There is a spare port on the side of a boat pump's base, for a deck-wash pump that few owners fit. It needs a closure. The port lies below the waterline: if this leaks, the boat takes in water.

From the port's face inwards: a bore of 28.4 mm at the face, 27.3 mm at 1.5 mm and 27.2 mm at 5.2 mm, then a 3/4-14 NPSM thread (26.3 mm major) down to 18 mm. The face is 33 mm across. Use the 24 x 2 mm O-ring that the kit has elsewhere.

Pressure is 0.3 bar at most. An owner should get it out with an ordinary spanner after years in salt water. Leave a hand's room outside; nothing else limits you there. We make 5,000 a year and cut threads after moulding.

Pressure hardly loads this cap: 0.03 N/mm² over 581 mm² is 17 N. Sealing decides its shape.

The O-ring sits on a 24 mm neck just under the collar. The bore there leaves 1.63 mm for the 2 mm cord, so it is squeezed 18% whether the cap is tight or a little loose. A face seal would depend on how hard the owner turns. A short 26.9 mm land beside the neck centres the cap in the bore.

Below it are 10.5 mm of thread, almost six turns. The 31 mm collar stops on the port's face, and a 24 mm hexagon takes a spanner.

ABS is stiff enough and does not corrode in place. A solid plug would shrink and leave the neck out of round, so the cap is hollow from below, with about 2.5 mm of wall behind neck and thread and a 3 mm end. Two mould jaws form the neck, and the thread is then cut.

The model, in CadQuery:

```python
"""Port cap."""

from math import cos, radians
import cadquery as cq

DRAFT, CORE_DRAFT = 1, 0.6
PIPE_D = 26.3
PORT_THREAD = 15
PORT_RING = (24, 2)
PORT_LEAD = 1.5
PORT_GLAND = 4.5
PORT_CAP_D = 31
PORT_CAP_AF = 24


def port_plug(collar, length):
    """A 3/4-14 NPSM plug under a collar, with a neck for its O-ring."""
    profile = [(0, 2.5), (collar, 2.5), (collar, 0), (PIPE_D + 0.6, 0), (PIPE_D + 0.6, -PORT_LEAD),
               (PORT_RING[0], -PORT_LEAD - 0.1), (PORT_RING[0], -PORT_GLAND), (PIPE_D, -PORT_GLAND - 0.5),
               (PIPE_D, 0.6 - length), (PIPE_D - 2.4, -length), (0, -length)]
    return (
        cq.Workplane("XZ")
        .polyline([(d / 2, z) for d, z in profile])
        .close()
        .revolve(360, (0, 0, 0), (0, 1, 0))
    )


flats = (
    cq.Workplane("XY", origin=(0, 0, 2.5))
    .polygon(6, PORT_CAP_AF / cos(radians(30)))
    .extrude(7 - 2.5, taper=DRAFT)
)
bore = (
    cq.Workplane("XY", origin=(0, 0, -PORT_THREAD))
    .circle(19 / 2)
    .extrude(PORT_THREAD + 4, taper=CORE_DRAFT)
)
cap = port_plug(PORT_CAP_D, PORT_THREAD).union(flats).cut(bore)

result = cap
```
